To turn, a pool robot holds its left track (left as seen from its front) still while the right one runs backward; this part must block the left rear wheel in that direction and let it pass the other way, at 34 rpm. Positions are from the wheel's axis, with distances outward from the chassis wall: the wheel has 28 teeth between radii of 41 and 44.2 mm, from 5.5 to 39 mm out; a 10 mm peg, 28.3 mm long, stands 71 mm forward and 28.5 mm up; an 8.5 mm boss stands 66 mm forward and 4.5 mm up, where a cover's well ends 14 mm out. Pushed backward on land, full of water, the track loads a tooth with about 60 N. The part runs wet, and 20,000 are made a year.

A springy strut does both jobs without a pivot or a separate spring. From an eye on the peg, an arm slopes at 45° down to the wheel. Forward, the teeth move down and brush past it; backward, they butt against its tip.

At 45° a 60 N tooth load becomes 85 N along the arm. The arm is 1.6 mm thick, 22 mm wide and 35.5 mm long outside its eye. Even if hinged at both ends it buckles only at π² × 2,700 × 5.9 / 35.5² = 125 N. The width gives this strength while the arm stays thin enough to flex.

Each passing tooth bends it by about 4 mm, 0.8 % strain or some 20 MPa. Acetal suits that, but at 950 teeth a minute its life must be tested.

A link to a second eye on the boss stops the part turning, and the cover's well keeps it on. It is injection moulded, and the arm tapers both ways from the parting line.

The part in CadQuery (millimetres):

```python
"""Backstop."""

import math
import cadquery as cq

RIB_DRAFT = 0.6
BIG, MID, SMALL = 4.2, 3.5, 2.9
BOSS = {BIG: 9.0, MID: 7.5, SMALL: 6.4}
SIDE_SCREW_Y = 59.0
SIDE_SCREW_Z = 56.0
BACKSTOP_AT = cq.Vector(0, 54.0, 80.0)
BACKSTOP_PEG = 10.0
BACKSTOP_X = (106.3, 113.8, 128.3)  # the inner edge of its arm and link, the link's outer edge, and the arm's
BACKSTOP_ANGLE, BACKSTOP_LONG, BACKSTOP_T = 45.0, 42.2, 1.6  # drawn as moulded, 0.3 into the wheel
HALF = 100.0


def tan(degrees):
    return math.tan(math.radians(degrees))


def peg(d, at, long, way=1, draft=RIB_DRAFT):
    """A round boss, or the pin of a hole: d across at its root, narrowing along its way."""
    cone = cq.Solid.makeCone(d / 2, d / 2 - long * tan(draft), long, at, cq.Vector(0, 0, way))
    return cq.Workplane(obj=cone)


def block(x, y, root, long, angle, draft=RIB_DRAFT):
    """A rib between the limits x and y, turned about the peg: full size at its root, narrowing along its way."""
    return (
        cq.Workplane("XY", origin=(0, 0, root))
        .center(sum(x) / 2, sum(y) / 2)
        .rect(x[1] - x[0], y[1] - y[0])
        .extrude(long, taper=draft)
        .rotate((0, 0, 0), (0, 0, 1), angle)
    )


def about(middle, half):
    return middle - half, middle + half


BACKSTOP_BOSS = cq.Vector(SIDE_SCREW_Y - BACKSTOP_AT.y, BACKSTOP_AT.z - SIDE_SCREW_Z, 0)
BACKSTOP_EYES = [(cq.Vector(0, 0, 0), BACKSTOP_PEG + 0.2, BACKSTOP_X[2] - HALF), (BACKSTOP_BOSS, BOSS[MID] + 1.15, BACKSTOP_X[1] - HALF)]  # place, bore and length: on its peg, and on the side cover's boss


def make_backstop():
    """Built on its peg, with x to the rear and y downward. Its springy arm trails over the left rear wheel's teeth, and butts them in reverse.
    The arm is wide, so that it doesn't buckle when the robot is pushed backward on land."""
    foot, parting, top = (x - HALF for x in BACKSTOP_X)
    arm = (0, BACKSTOP_LONG), about(0, BACKSTOP_T / 2)
    part = block(*arm, parting, foot - parting, BACKSTOP_ANGLE)
    part = part.union(block(*arm, parting, top - parting, BACKSTOP_ANGLE))
    link_angle = math.degrees(math.atan2(BACKSTOP_BOSS.y, BACKSTOP_BOSS.x))
    part = part.union(block((0, BACKSTOP_BOSS.Length), (1.4, 3.4), parting, foot - parting, link_angle))
    for at, bore, end in BACKSTOP_EYES:
        root = at + cq.Vector(0, 0, parting)
        part = part.union(peg(bore + 3.2, root, parting, way=-1))
        if end > parting:
            part = part.union(peg(bore + 3.2, root, end - parting))
        part = part.cut(peg(bore, at, end))
    return part


result = make_backstop()
```
